I need a contact for a plug that is mated live, eight to a module, 800,000 a year. Two of the eight carry 2.5 A, the rest signals; use one piece for all.

It grips a pointed blade 1.0 wide, 0.8 thick and 7 long. Drag for all eight together should stay under 10 N.

The plug's face is the datum. Each contact has a room 3.6 by 1.4 that ends in a floor 10.8, 11.8 or 12.8 deep, depending on the circuit. Behind the floor a slot 1.92 by 0.8 runs on to 14.5. A 1 mm board lies from 18.3 to 19.3 with a plated slot 2.1 by 1.2 for each, and there is free space to 22.3. The contact must not be pushed back through the floor.

A flat fork cut from sheet needs no bends, so a progressive die can blank it at speed. It is phosphor bronze 0.8 thick, gold-plated.

The fork is 3 wide with two tines of 0.75, 8 long from the point of touch. Their gap of 0.85 opens by 0.15 on the blade, so each tine presses with 3 × 110,000 × 0.028 × 0.075 / 8³ = 1.4 N. At a friction of 0.3, eight contacts drag with 6.7 N. Sloped tips lead the blade in.

Both tines together, and the 1.5 wide tail, have 1.2 mm² of section, or 2.1 A/mm² at 2.5 A.

The shank is 2.0 wide for a light press in the slot, with a ramp ahead of it. The shoulder, where the fork widens to 3, stops on the room's floor. The tail passes the board by 0.8 in the shallowest room and by 2.8 in the deepest, so one length solders in all three. Its end is pointed to find the slot.

The part in CadQuery (millimetres):

```python
"""Contact."""

import cadquery as cq

PLUG_L = 22.3
ROOM_L = 10.8
CONTACT_T, TAIL_W, SHANK_W, SHANK_L, FORK_W = 0.8, 1.5, 2, 1.7, 3  # the tail, and both tines together, have 1.2 mm2 for 2.5 A
TINE_W, TINE_L, FORK_GAP, FORK_LEAD, FORK_SUNK = 0.75, 8, 0.85, 1.4, 0.7
BOARD_X = 3


def both_sides(points):
    return [*points, *[(x, -y) for x, y in reversed(points)]]


def contact_outline():
    """Pointed tail, ramped shank, shoulder and fork, placed as in the shallowest room; x counts toward the plug's face, which is at PLUG_L."""
    end, seat, tip = BOARD_X - 0.8, PLUG_L - ROOM_L, PLUG_L - FORK_SUNK
    touch, inside = tip - FORK_LEAD, FORK_W / 2 - TINE_W
    half = [(end, TAIL_W / 4), (end + 0.5, TAIL_W / 2), (seat - SHANK_L - 1, TAIL_W / 2), (seat - SHANK_L, SHANK_W / 2), (seat, SHANK_W / 2), (seat, FORK_W / 2), (tip, FORK_W / 2),
            (tip, FORK_W / 2 - 0.2), (touch + 0.2, FORK_GAP / 2), (touch - 0.2, FORK_GAP / 2), (touch - 1, inside), (touch - TINE_L, inside)]
    return both_sides(half)


result = cq.Workplane("XY").polyline(contact_outline()).close().extrude(CONTACT_T)
```
